- Lifts a 25 mm rock bolt from a magazine, swings it 69° and holds it on the drilled hole's axis.
- Turns with a 25.4 mm steel shaft. The bolt's axis is 251.4 mm from the shaft's, at both ends of the swing.
- In the arm's frame (x from shaft to bolt, y upwards): a finger's actuator, with a 14 mm shaft and two M5 screws 18 mm to each side of it, sits at (198, 30). Its finger presses the bolt down and back towards the shaft.
- At the top of the swing a fixed rail's corner comes to (114, −2), above the arm.
- At the bottom of the swing a neighbouring 25 mm bolt in the magazine has its axis at (175, −34), below the arm.
- Up to 250 Nm at the shaft; the bolt weighs 15.5 kg and has a second arm.
- Wet dust; 40 a year.

A flat arm is enough, since bolt, finger and torque all lie close to one plane. It is laser-cut from 12.7 mm S355, which can be welded to the shaft; the 25.8 mm bore slips over it with 0.2 mm to spare all round.

The jaw is a square corner, one face behind the bolt and one below, each 12.5 mm from its axis. The finger pushes the bolt into that corner, so it is located the same way every time.

The rail decides the arm's odd shape. Its upper edge dips to y = −8 between the shaft and the jaw, 6 mm under the rail's corner. To win back depth, the lower edge bulges to −42. That leaves 34 mm in the dip: 250 Nm is 1 kN at the jaw, or 150 Nm there, and 62 MPa. Further out the lower edge climbs to y = −15, 7 mm above the neighbouring bolt. On the slant between dip and climb the arm is at its narrowest, 28.5 mm: 108 Nm there, and 63 MPa.

Beyond the dip the plate rises to carry the finger's actuator, with a 15 mm hole and two M5 threads.

The part in CadQuery (millimetres):

```python
"""Gripper arm."""

import math
import cadquery as cq

T10 = 9.53
T13 = 12.7


def polar(r, angle, centre=(0, 0)):
    return centre[0] + r * math.cos(math.radians(angle)), centre[1] + r * math.sin(math.radians(angle))


SHOE_BACK = 22.92
RAIL_T = 20
LINER_T = 6
TRACK_Y = 302
CRADLE_BACK = TRACK_Y + RAIL_T + 1 + LINER_T + SHOE_BACK
TOOL_HALF = 76.2
HOLE_Y = CRADLE_BACK + T10 + TOOL_HALF
BOLT_D = 25
BOLT_R = 135
PICK = 60
CAROUSEL = (360, -400)
GRIPPER_SHAFT = 25.4
GRIPPER_Y = 225
FINGER_AT = (198, 30)
PICK_AT = polar(BOLT_R, PICK, CAROUSEL)
GRIPPER = (GRIPPER_Y, ((PICK_AT[0] - GRIPPER_Y) ** 2 + PICK_AT[1] ** 2 - (HOLE_Y - GRIPPER_Y) ** 2) / (2 * PICK_AT[1]))  # as far from the hole as from the bolt
GRIPPER_R = math.dist(GRIPPER, PICK_AT)

d = BOLT_D
bore = GRIPPER_SHAFT + 0.4

seat, r = GRIPPER_R - d / 2, d / 2

# corners (x, y) or (x, y, radius)
outline = [(-30, -30, 28), (85, -42, 30), (135, -42, 20), (160, -15, 15), (195, -15, 15), (215, -30, 10), (GRIPPER_R + 14, -30, 5), (GRIPPER_R + 14, -r), (seat, -r), (seat, 12), (228, 56, 15), (165, 56, 15),
           (130, -8, 15), (100, -8, 20), (25, 30, 30), (-30, 30, 28)]

arm = cq.Workplane("XY").polyline([p[:2] for p in outline]).close().extrude(T13)
for x, y, radius in (p for p in outline if len(p) == 3):
    arm = arm.edges("|Z").edges(cq.selectors.NearestToPointSelector((x, y, T13 / 2))).fillet(radius)

result = (
    arm
    .pushPoints([(0, 0)]).circle(bore / 2).cutBlind(T13)
    .pushPoints([FINGER_AT]).circle(15 / 2).cutBlind(T13)
    .pushPoints([(FINGER_AT[0] + u, FINGER_AT[1]) for u in (18, -18)]).circle(5 / 2).cutBlind(T13)
)
```
